- One of two links, one above the other, that guide each side of a levelling blade and keep it upright.
- Datum: the rear pin's axis. The front pin is parallel to it, 120 mm away. Both are 12 mm pins across forks 40 mm wide inside.
- On the upper links an actuator's eye, 21 mm thick and 24 across, shares the front pin in the middle of the fork. Its 20 mm rod rises from there.
- The link swings from 17° below level to 34° above.
- Load: 2,250 N of push or pull along the link.
- Play and unequal lengths tilt the blade and spoil the floor's level.
- Slurry; no greasing.
- One pattern for upper and lower: 1,200 a year.

Equal length matters most, so both bores are reamed in one set-up, 120 mm apart. I mill the link from 6061-T6 flat bar and leave it bare.

It is 37.6 mm wide. With a 1 mm bush flange on each side it fills 39.6 of the fork's 40 mm, so it cannot wander sideways. The bores are 14 mm, for plain bronze bushes; how long they last without grease is to be tested.

The front end is slotted to 21.6 mm for the actuator's eye, which leaves two tines of 8 mm, each as deep as its bush. The slot reaches 30 mm behind the pin, so the rod stays clear as the link swings. The lower links carry the slot unused, which saves a second pattern.

The ends are round, 26 mm high. Beside the bores the tines keep 2 × 8 × (26 − 14) = 192 mm², and 2,250 N gives 12 MPa there.

CAD program (build123d, mm):

```python
"""Parallel link. Origin on the rear pin, x toward the forked end."""

from build123d import *

FORK_GAP = 21.6
LINK_L = 120
LINK_H = 26
LINK_W = 37.6
LINK_BUSH_D = 14
LINK_FORK = 30


def outline(corners, plane=Plane.XY):
    """A sketch through corners (u, v) or (u, v, radius)."""
    points = [c[:2] for c in corners]
    area = sum(a[0] * b[1] - b[0] * a[1] for a, b in zip(points, points[1:] + points[:1]))
    with BuildSketch() as sketch:
        Polygon(*(points if area > 0 else points[::-1]), align=None)
        for corner in corners:
            if len(corner) > 2:
                fillet(sketch.vertices().sort_by_distance((*corner[:2], 0))[0], corner[2])
    return plane * sketch.sketch


def holes(d, places, depth=None):
    with Locations(*places):
        Hole(d / 2, depth)


def fork_outline():
    return outline([(LINK_L - LINK_FORK, -FORK_GAP / 2, 5.5), (LINK_L + LINK_H, -FORK_GAP / 2), (LINK_L + LINK_H, FORK_GAP / 2), (LINK_L - LINK_FORK, FORK_GAP / 2, 5.5)])


with BuildPart() as link:
    with BuildSketch():
        with Locations((LINK_L / 2, 0)):
            SlotCenterToCenter(LINK_L, LINK_H)
    extrude(amount=LINK_W / 2, both=True)
    extrude(Plane.XZ * fork_outline(), LINK_H, both=True, mode=Mode.SUBTRACT)
    holes(LINK_BUSH_D, [(0, 0), (LINK_L, 0)])

result = link.part
```
